Design the cover for a small electronics box worn on the back of the hand; ten a year.

Heights are from the plate that the box stands on, y from its front face, negative toward the wrist. The base below is 42 x 29 mm and 5 mm high. Three standoffs with M1.6 threads end 17.6 mm up, at (±16.5, -24.5) and (0, -19.5). A board of 38 x 25 mm with 2.5 mm corners lies inside, centred on the box.

A D-shaped socket faces up, centred at y = -12.5. Its shell is 27.9 x 6.35 mm and reaches 21.9 mm. Its flange is 37.7 x 7.8 mm, with its top at 16.9 mm. A hexagonal post, 3.2 mm across flats, stands at each end, 32.13 mm apart. The plug may be pulled sideways with 20 N, and the shell should not take that alone. Wires of 0.6 mm enter in two layers through a notch in the top of the base's front wall, 26 mm wide and 3 mm deep, and must not be crushed. A silicone pad, 25.5 mm long, 1.5 mm wide and 2.5 mm high, is glued under the cover's front wall and holds them down. The whole should stay under 22 mm high, the socket apart.

The cover must locate a socket shell, shield the board and take knocks. It is milled from 6061 aluminium, hollowed from below.

It rests on the three standoffs by its roof, not on the base: a 0.3 mm gap stays all round, so tightening the screws cannot crush the wires. Over the notch that leaves 3.3 mm: the two layers take 1.2 mm, and the soft pad is squeezed from 2.5 to 2.1 mm. The roof is 2.4 mm thick, from 17.6 to 20 mm, and clears the flange by 0.7 mm.

A slot of 36.5 x 6.8 mm lets shell and posts through. It leaves about 0.2 mm along each long side of the shell, so under a sideways pull the shell soon leans on the roof. Three 1.8 mm holes take the M1.6 screws.

Walls of 1.5 mm leave 39 x 26 mm inside for the board. The inner corners are R2.5, to match it and to let a 5 mm cutter reach the full 12.3 mm depth. The roof also has two 1 mm holes, and one side wall a round hole and an upright slot.

CAD program (build123d, mm):

```python
"""Box cover."""

from build123d import *

BOX_W, BOX_L, BOX_H, BOX_WALL, BOX_ROOF, BOX_R, BOX_GAP = 42, 29, 20, 1.5, 2.4, 1, 0.3
BOX_BASE_H = 5
BOX_INNER_R = 2.5
BOX_POSTS = [(-16.5, -24.5), (0, -19.5), (16.5, -24.5)]
BOX_PINHOLES, BOX_PINHOLE_D = [(-11.5, -3), (11.5, -3)], 1
BOX_SIDE_HOLE, BOX_SIDE_SLOT = (-5, 13.5, 2.5), (-23.5, 11, 1.6, 9)  # y, z, size
PLUG_Y = -12.5
PLUG_SLOT = (36.5, 6.8)  # backs the shell against a pull to the side

with BuildPart() as cover:
    with BuildSketch(Plane.XY.offset(BOX_BASE_H + BOX_GAP)):
        with Locations((0, -BOX_L / 2)):
            RectangleRounded(BOX_W, BOX_L, BOX_R)
    extrude(amount=BOX_H - BOX_BASE_H - BOX_GAP)
    with BuildSketch(Plane.XY.offset(BOX_H - BOX_ROOF)):
        with Locations((0, -BOX_L / 2)):
            RectangleRounded(BOX_W - 2 * BOX_WALL, BOX_L - 2 * BOX_WALL, BOX_INNER_R)
    extrude(amount=-BOX_H, mode=Mode.SUBTRACT)
    with BuildSketch(Plane.XY.offset(BOX_H)):
        with Locations((0, PLUG_Y)):
            SlotOverall(*PLUG_SLOT)
        with Locations(BOX_POSTS):
            Circle(1.8 / 2)
        with Locations(BOX_PINHOLES):
            Circle(BOX_PINHOLE_D / 2)
    extrude(amount=-BOX_ROOF, mode=Mode.SUBTRACT)
    with BuildSketch(Plane.YZ.offset(BOX_W / 2)):
        with Locations(BOX_SIDE_HOLE[:2]):
            Circle(BOX_SIDE_HOLE[2] / 2)
        with Locations(BOX_SIDE_SLOT[:2]):
            SlotOverall(BOX_SIDE_SLOT[3], BOX_SIDE_SLOT[2], rotation=90)
    extrude(amount=-BOX_WALL, mode=Mode.SUBTRACT)

result = cover.part
```
